The forearm of a 15 kg welding robot is a hollow link between the elbow's rolling flange and the wrist. Positions run forward from its rear face.

- Rear flange: 149 mm across, with a 79.96 mm spigot 5 mm high; eight M6 threads on a 135 mm circle from 22.5°; 6 mm pin at 180°. The 25 mm screws go in from the front, with 10 mm heads.
- Wrist at 457 mm: 120 mm square face, spigot 57.96 × 11 mm, four M6 screws on a 96 mm square entering 14 mm, and a 6 mm pin 48 mm below the axis.
- A 28 mm drive shaft turns inside over the full length; the wrist is fitted shaft first.
- A plate of 23 × 90 mm on one side, centred at 440 mm, with two M3 70 mm apart.
- Zero of the rolling axis: a 6 mm gauge slides through a notch at the bottom of the elbow's collar plate into one in the flange's rim, 1.3 mm deep.
- Root load in a hard stop: 700 N m bending; 165 N m torque. Every kilogram loads the shoulder.
- Spatter and dust. 250 a year.

A round flange at one end and a square face at the other call for a shape that changes along its length. At 250 a year, a sand casting in A356 gives that in one light piece. A single core, held by a print at each end, forms the bore.

The rear is nearly round and 118 to 122 mm wide, just inside the ring of screw heads, so the M6 can be driven from the front. The tube narrows to 100 mm and then swells into the 120 mm square head. The wall is 8 mm, thinning to 5 mm at two shallow flats on the sides. At the root, 700 N m on a section modulus of about 72,600 mm³ gives 10 MPa, so strength is not the limit.

The mating places are milled: the rear face with its 80 mm bore, the head with its 58 mm bore, and the side pad. The flange's front is faced to 12 mm, so that the screw heads sit flat. Reamed holes take the two pins.

CAD program (CadQuery, mm):

```python
"""Arm tube. Its rear face lies at X = 0, forward is -X and up is +Z; the flange's angles start at +Y."""

import math
import cadquery as cq

FOREARM_LENGTH = 790
LEAD_IN = 0.5
DRAFT = 1.5
STOCK = 3
PITCH = {3: 0.5, 4: 0.7, 5: 0.8, 6: 1, 8: 1.25, 10: 1.5, 12: 1.75}
CLEARANCE = {3: 3.4, 4: 4.5, 5: 5.5, 6: 6.6, 8: 9, 10: 11, 12: 13.5, 16: 18}
CAP_HEAD = {3: 5.5, 4: 7, 5: 8.5, 6: 10, 8: 13, 10: 16, 12: 18}
ZERO_NOTCH = 6
ZERO_DEPTH = 1.3
TUBE_REAR, TUBE_FLANGE, TUBE_CIRCLE, TUBE_PILOT, TUBE_WALL, HEAD_HALF = -216, (149, 12), 135, 80, 8, 60
TUBE_ROWS = [(6, 59, 2), (20, 59.5, 2), (60, 61, 2.05), (110, 61, 2.15), (200, 57, 2.4), (300, 52.5, 2.9), (362, 50, 3.2), (384, 53, 3.8), (404, 58, 5), (430, 59.5, 6), (460, 60, 6.5)]
TUBE_PLATE, TUBE_PLATE_AT, TUBE_PLATE_PITCH, TUBE_FLAT = (23, 90, 2), 440, 70, 58
FORK_FLANGE = (106, 117)
FORK_SCREWS = 96
FORK_SPIGOT = (58, 128)
FORK_DOWEL_Z = -48
TUBE_LENGTH = FOREARM_LENGTH + TUBE_REAR - FORK_FLANGE[1]


def drafted(workplane, w, h, r, height, angle=DRAFT):
    """A prism with rounded corners that narrows from start to end."""
    core = workplane.rect(w - 2 * r, h - 2 * r).val()
    foot = core.offset2D(r)[0]
    top = core.offset2D(r - height * math.tan(math.radians(angle)))[0].translate(workplane.plane.zDir * height)
    return cq.Workplane(obj=cq.Solid.makeLoft([foot, top], True))


def arch(half, high, full):
    """Half a superellipse from (half, 0) over (0, high), leaning in by the draft."""
    lean = min(math.tan(math.radians(DRAFT)) * abs(high), 0.6 * half)
    turns = [k * math.pi / 400 for k in range(401)]
    rise = [math.sin(t) ** (2 / full) if 0 < k < 400 else 0 for k, t in enumerate(turns)]
    fine = [cq.Vector((half - lean * r) * math.copysign(abs(math.cos(t)) ** (2 / full), math.cos(t)), high * r) for t, r in zip(turns, rise)]
    run = [0]
    for a, b in zip(fine, fine[1:]):
        run.append(run[-1] + (b - a).Length)
    points = [fine[0]]
    for k in range(1, 12):
        s = run[-1] * k / 12
        i = sum(r <= s for r in run) - 1
        points.append(fine[i] + (fine[i + 1] - fine[i]) * ((s - run[i]) / (run[i + 1] - run[i])))
    points.append(fine[-1])
    ways = [cq.Vector(-lean, way * high).normalized() * (run[-1] / 12) for way in (1, -1)]
    return cq.Edge.makeSpline(points, tangents=ways, parameters=list(range(13)), scale=False)


def even(rows, count):
    """Rows at even steps, on curves that pass through the given ones and never overshoot them."""
    steps = [math.dist(a[:3], b[:3]) for a, b in zip(rows, rows[1:])]
    rates = [[(v - u) / h for u, v in zip(a, b)] for a, b, h in zip(rows, rows[1:], steps)]
    slopes = [rates[0], *([2 * p * q / (p + q) if p * q > 0 else 0 for p, q in zip(a, b)] for a, b in zip(rates, rates[1:])), rates[-1]]
    out = []
    for i in range(count):
        s, k = i * sum(steps) / (count - 1), 0
        while k < len(steps) - 1 and s > steps[k]:
            s, k = s - steps[k], k + 1
        t, h = s / steps[k], steps[k]
        out.append([(1 + 2 * t) * (1 - t) ** 2 * a + t * (1 - t) ** 2 * h * p + t * t * (3 - 2 * t) * b + t * t * (t - 1) * h * q for a, b, p, q in zip(rows[k], rows[k + 1], slopes[k], slopes[k + 1])])
    return out


def spun(points):
    """A half section (radius, distance forward) turned about the tube's axis."""
    return cq.Workplane("XY").polyline([(-s, r) for r, s in points]).close().revolve(360, (0, 0, 0), (1, 0, 0))


def blind_holes(workplane, points, d, depth, pilot, pilot_depth):
    """Tapped or reamed holes along the workplane's normal, with the drill that goes first."""
    tip = pilot_depth + pilot / 2 / math.tan(math.radians(70))
    tool = (
        cq.Workplane("XZ")
        .polyline([(0, 0), (d / 2, 0), (d / 2, depth), (pilot / 2, depth), (pilot / 2, pilot_depth), (0, tip)])
        .close()
        .revolve(360, (0, 0, 0), (0, 1, 0))
        .val()
    )
    return workplane.pushPoints(points).eachpoint(lambda place: tool.moved(place), True)


def tapped(workplane, points, size, depth):
    return blind_holes(workplane, points, size, depth, size - PITCH[size], depth + 2 * PITCH[size])


def reamed(workplane, points, d, depth):
    return blind_holes(workplane, points, d, depth, d - 0.2, depth + 1)


def tube_skin(wall=0, start=0, end=500):
    rows = [(s, half - wall, full) for s, half, full in TUBE_ROWS if start <= s <= end]
    wires = []
    for s, half, full in even(rows, 36):
        plane = cq.Plane(origin=(-s, 0, 0), xDir=(0, 0, 1), normal=(-1, 0, 0))
        wires.append(cq.Wire.assembleEdges([arch(half, half, full), arch(half, -half, full)]).moved(plane.location))
    return cq.Workplane(obj=cq.Solid.makeLoft(wires))


TUBE_SCREW_SEAT = (TUBE_CIRCLE - CAP_HEAD[6] - 2, TUBE_FLANGE[1], 5)  # the flange's front is faced from this diameter out

# Outside: the skin with a flat on each side, the flange and the plate's pad
flange, thick = TUBE_FLANGE[0] / 2, TUBE_FLANGE[1]
flat = drafted(cq.Workplane("XZ", origin=(-130, -TUBE_FLAT, 0)), 190, 70, 10, 70 - TUBE_FLAT, -30)
rear_flange = (
    cq.Workplane("XZ")
    .polyline([(0, 0), (0, -flange), (-thick - 1.8, -flange), (-thick - 4, 0)])
    .close()
    .revolve(360, (0, 0, 0), (1, 0, 0))
)
pad = drafted(cq.Workplane("XZ", origin=(-TUBE_PLATE_AT, 14 - HEAD_HALF, 0)), TUBE_PLATE[0] + 4, TUBE_PLATE[1] + 4, 4, 14, 3)
tube = (
    tube_skin()
    .cut(flat, clean=False)
    .cut(flat.mirror("XZ"), clean=False)
    .union(rear_flange, clean=False)
    .union(pad, clean=False)
)

# Inside: the room, the flange's pilot bore and the fork's spigot bore
pilot, spigot = TUBE_PILOT / 2, FORK_SPIGOT[0] / 2
rear_bore = spun([(0, -1), (pilot + LEAD_IN, -1), (pilot + LEAD_IN, 0), (pilot, LEAD_IN), (pilot, 6), (pilot - STOCK, 6), (pilot - STOCK, 30), (0, 30)])
neck = spun([(0, 400), (44, 400), (40, 425), (spigot - STOCK, 437), (0, 437)])
front_bore = spun([(0, TUBE_LENGTH - 30), (spigot, TUBE_LENGTH - 30), (spigot, TUBE_LENGTH - LEAD_IN), (spigot + LEAD_IN, TUBE_LENGTH), (spigot + LEAD_IN, TUBE_LENGTH + 1), (0, TUBE_LENGTH + 1)])
front = cq.Workplane("YZ", origin=(-TUBE_LENGTH, 0, 0)).rect(2 * HEAD_HALF + 10, 2 * HEAD_HALF + 10).extrude(-STOCK - 1)
tube = (
    tube.cut(tube_skin(TUBE_WALL, 20, 404), clean=False)
    .cut(rear_bore, clean=False)
    .cut(neck, clean=False)
    .cut(front, clean=False)
    .cut(front_bore, clean=False)
)

# The flange's notch, screw seat and holes
d, start, width = TUBE_SCREW_SEAT
notch = (
    cq.Workplane("YZ", origin=(0.1, 0, 0))
    .center(0, -(flange - ZERO_DEPTH + ZERO_NOTCH / 2 + 1.5))
    .slot2D(ZERO_NOTCH + 3, ZERO_NOTCH, 90)
    .extrude(-thick - 3.1)
)
seat = spun([(d / 2, start), (d, start), (d, start + width), (d / 2, start + width)])
screws = cq.Workplane("YZ").polarArray(TUBE_CIRCLE / 2, 22.5, 360, 8).circle(CLEARANCE[6] / 2).extrude(-thick - 3)
dowel = cq.Workplane("YZ").center(-TUBE_CIRCLE / 2, 0).circle(3).extrude(-thick - 3)
tube = (
    tube.cut(notch, clean=False)
    .cut(seat, clean=False)
    .cut(screws, clean=False)
    .cut(dowel, clean=False)
)

# The holes for the fork and the plate
head = cq.Workplane("YZ", origin=(-TUBE_LENGTH, 0, 0))
plate = cq.Workplane("ZX", origin=(-TUBE_PLATE_AT, -HEAD_HALF, 0))
fork_corners = [(a * FORK_SCREWS / 2, b * FORK_SCREWS / 2) for a, b in ((-1, -1), (1, -1), (1, 1), (-1, 1))]
tube = (
    tube.cut(tapped(head, fork_corners, 6, 16), clean=False)
    .cut(reamed(head, [(0, FORK_DOWEL_Z)], 6, 12), clean=False)
    .cut(tapped(plate, [(TUBE_PLATE_PITCH / 2, 0), (-TUBE_PLATE_PITCH / 2, 0)], 3, 7), clean=False)
)

result = tube
```
